A malt mill's gap is set by moving one roller. At each end its bush sits in a part that the user turns by hand and then locks. Please design that part; 2,000 a year.

- **End plate:** 15 mm thick, with a 30 mm through seat. The seat's axis is 36.1 mm from the fixed roller's axis. Both rollers are 35 mm across.
- **Gap wanted:** stepless, at least 0.3 to 1.8 mm, and alike at both ends.
- **Bush:** 17 mm outside, pressed in 16 mm deep from the plate's inner side. The 15 mm journal runs on through the part.
- **Lock:** an M8 set screw in the plate, square to the seat's axis at mid-thickness, from the side away from the fixed roller. It can reach to 14 mm from that axis.
- **Load:** 1,000 N on the bush, away from the fixed roller.
- **Room outside the plate:** a 40 mm knob is centred 39.2 mm from the seat's axis.

A bore 1 mm off centre moves the roller 2 mm in half a turn, so the gap runs from 0.1 to 2.1 mm. The part is turned and knurled from free-cutting steel 11SMnPb30, bored off centre and zinc plated.

The spigot is 29.96 mm across, free to turn in its seat. A groove 8.4 mm wide and 28 mm across at its floor takes the set screw. Burrs from the screw stay below the running surface, and the groove also keeps the part from sliding out. The thinnest wall, between groove and bore, is 4.5 mm.

The load turns the part with 1 N m at its 1 mm lever, plus 0.75 N m by bush friction. It also presses the part onto the screw's tip, 14 mm from the axis, where friction gives 2.1 N m at 0.15, before the screw's tightening adds its share.

The head is 35 x 10 mm, knurled for fingers, and clears the knob by 1.7 mm. A 2 mm notch in its rim shows the angle, so both ends can be matched.

The model, in FreeCAD:

```python
"""Eccentric."""

from math import pi

import FreeCAD as App
import Part
from FreeCAD import Vector

CHAMFER = 0.5
KNURL_PITCH, KNURL_DEPTH = 1.2, 0.5  # straight knurl
FIT = 0.04  # off the spigot, which turns in its seat
BUSH_OD = 17
MOUTH = 0.6
BAR_T = 15
SEAT_D = 30
HEAD_D, HEAD_H = 35, 10
THROW = 1
LOCK_GROOVE_D, LOCK_GROOVE_W = 28, 8.4  # the set screw bears here
INDEX_D, INDEX_L = 2, 5


def circles(shape):
    return [e for e in shape.Edges if isinstance(e.Curve, Part.Circle)]


def groove(outer_d, inner_d, width):
    base = Vector(0, 0, -width / 2)
    return Part.makeCylinder(outer_d / 2, width, base).cut(
        Part.makeCylinder(inner_d / 2, width, base)
    )


def knurl(d, start, length):
    """The vees of a straight knurl."""
    r = d / 2
    points = [
        Vector(r + KNURL_DEPTH, 0, start),
        Vector(r, KNURL_DEPTH, start),
        Vector(r - KNURL_DEPTH, 0, start),
        Vector(r, -KNURL_DEPTH, start),
    ]
    vee = Part.Face(Part.makePolygon(points + points[:1])).extrude(Vector(0, 0, length))
    count = round(pi * d / KNURL_PITCH)
    return Part.makeCompound(
        [vee.rotated(Vector(0, 0, 0), Vector(0, 0, 1), i * 360 / count) for i in range(count)]
    )


seat = Part.makeCylinder((SEAT_D - FIT) / 2, BAR_T, Vector(0, 0, -BAR_T))
seat = seat.makeChamfer(CHAMFER, [e for e in circles(seat) if e.Curve.Center.z < -BAR_T / 2])
seat = seat.cut(
    groove(SEAT_D, LOCK_GROOVE_D, LOCK_GROOVE_W).translated(Vector(0, 0, -BAR_T / 2))
)

eccentric = Part.makeCylinder(HEAD_D / 2, HEAD_H)
eccentric = eccentric.makeChamfer(CHAMFER, circles(eccentric))
eccentric = eccentric.fuse(seat)
eccentric = eccentric.cut(
    Part.makeCylinder(BUSH_OD / 2, BAR_T + HEAD_H + 2, Vector(THROW, 0, -BAR_T - 1))
)
eccentric = eccentric.makeChamfer(
    MOUTH, [e for e in circles(eccentric) if abs(e.Curve.Radius - BUSH_OD / 2) < 1e-6]
)
eccentric = eccentric.cut(knurl(HEAD_D, 0, HEAD_H))
eccentric = eccentric.cut(
    Part.makeCylinder(INDEX_D / 2, INDEX_L, Vector(-HEAD_D / 2, 0, HEAD_H - INDEX_L))
)

result = eccentric
Part.show(result)
```
